A ring magnet sits on the back of a small air piston. This part keeps it there and carries a soft bumper behind it. Datum: the rear face of the piston's hub; distances run rearward.

- Piston: a 3.96 mm pin stands 2.3 mm out of the 5.8 mm hub, whose rear edge has a 0.2 mm chamfer. A 2 mm key must reach the pin's end.
- Magnet: 9 mm outside, 6 mm bore, lying round the hub ahead of the datum, with 0.1 mm of end play.
- Bumper: 8.4 mm outside and 2 mm thick, with an elastic collar of 5.7 mm bore, 0.7 mm long, at its front; behind the collar it opens to 6.6 mm. It seats 1 mm behind the datum and must come off for replacement.
- The bore is 10 mm, and air must flow past all round.
- Occasional blows of about 230 N from behind.
- It must not disturb the magnet's field.
- Yearly need: 10,000.

The field rules out ordinary steel, and the part is a simple round one, so I turn it from 6061 bar and ream its 4 mm bore in the same chucking. It is bonded on the pin.

A flange, 8.4 mm across and 1 mm thick, covers the magnet's inner part and leaves 0.8 mm of air round it in the 10 mm bore. The flange rests on the hub. After the chamfers about 6 mm² touches there, so a 230 N blow gives under 40 MPa and misses the magnet.

Behind the flange is a 5.96 mm stub, 1.3 mm long, that ends in a 6.5 mm barb. The neck between them is 0.8 mm wide and takes the bumper's 0.7 mm collar, which snaps over and can be pulled off again. The barb fits inside the bumper's 6.6 mm mouth.

The bore goes right through, so the key reaches the pin. A countersink on the flange side clears the corner between pin and hub.

The part in build123d (millimetres):

```python
"""Magnet holder. It stops on the piston's hub, so a blow passes the magnet by. The rear bumper snaps over its barb.

Origin: the middle of the barb's rear end. z runs forward, so the datum, the hub's rear face, is at z = 2.3.
"""

from build123d import *

ROD = 6
LEAD = 0.2
CHAMFER = 0.3
RUNNING = 0.04
NECK = 8.4  # flange and bumper leave a ring of air in the 10 mm bore
HOLDER_STUB, HOLDER_FLANGE, HOLDER_BORE = 1.3, 1, 4
HOLDER_BARB, HOLDER_NECK_W = 6.5, 0.8
ROD_D = ROD - RUNNING
HOLDER_LENGTH = HOLDER_STUB + HOLDER_FLANGE
UP = (Align.CENTER, Align.CENTER, Align.MIN)


def rim(part, d, z):
    """The round edge of diameter d at height z."""
    return [e for e in part.edges().filter_by(GeomType.CIRCLE) if abs(2 * e.radius - d) < 1e-4 and abs(e.arc_center.Z - z) < 1e-4]


with BuildPart() as holder:
    Cylinder(ROD_D / 2, HOLDER_STUB, align=UP)
    Cylinder(HOLDER_BARB / 2, HOLDER_STUB - HOLDER_NECK_W, align=UP)
    with Locations((0, 0, HOLDER_STUB)):
        Cylinder(NECK / 2, HOLDER_FLANGE, align=UP)
    chamfer(rim(holder, HOLDER_BARB, 0) + rim(holder, NECK, HOLDER_LENGTH), LEAD)
    with Locations((0, 0, HOLDER_LENGTH)):
        CounterSinkHole(HOLDER_BORE / 2, HOLDER_BORE / 2 + CHAMFER, HOLDER_LENGTH, 90)

result = holder.part
```
